Background: the tilting linkage of a ball-passing machine swings on six pivots, and each needs a bearing between a steel or aluminium pin and a glass-filled nylon part.

- Pin: 7.95 to 7.98 mm across.
- Seat: reamed to 12 H7, at least 9 mm deep, open at the face.
- Beside that face, the next part or screw head stands 1.9 mm away and must not rub on the nylon.
- Motion: swings of some tens of degrees, many times an hour.
- Load: taken as 550 N in short shocks, once per pass.
- Rain and dust get in, and nobody will grease it.
- 12,000 a year.

Acetal runs dry, doesn't rust and turns cleanly from rod. At 12,000 small pieces a year, bar work needs no mould.

The barrel is 12.1 mm across, 0.1 over its seat, so it holds by its press fit. Pressing closes the bore by most of that, 0.07 to 0.1 mm, since the glass-filled nylon is stiffer than acetal and gives only a little. I therefore turn it to 8.15 mm, which leaves some 0.07 to 0.13 mm round the pin, still enough to turn freely.

With 8 mm of barrel, the shock gives 550 / (8 × 8) = 8.6 MPa, modest for acetal in brief loads. A flange of 16 × 1.5 mm takes the side contact and leaves 0.4 mm of the 1.9 mm gap free. The barrel's end tapers so that it starts straight in the seat, and both mouths of the bore are bevelled for the pin.

The part in CadQuery (millimetres):

```python
"""Pivot bush."""

import cadquery as cq

LEAD_IN = 0.4
PIN_D = 8
BUSH_D = 12
BUSH_L = 8
BUSH_FLANGE = (16, 1.5)
BUSH_GRIP = 0.1
BUSH_PLAY = 0.15


def turned(profile):
    """A body of revolution about z from (radius, z) corners."""
    return cq.Workplane("XZ").polyline(profile).close().revolve(360, (0, 0), (0, 1))


def bush_profile(bore, d, length, flange_d, bevel=LEAD_IN):
    r = (d + BUSH_GRIP) / 2
    face, mouth = BUSH_FLANGE[1], bore / 2 + bevel
    return [(mouth, -length), (r - LEAD_IN, -length), (r, 0.8 - length), (r, 0), (flange_d / 2, 0), (flange_d / 2, face - 0.8), (flange_d / 2 - 0.8, face),
            (mouth, face), (bore / 2, face - bevel), (bore / 2, bevel - length)]


PIVOT_BUSH = bush_profile(PIN_D + BUSH_PLAY, BUSH_D, BUSH_L, BUSH_FLANGE[0])

result = turned(PIVOT_BUSH)
```
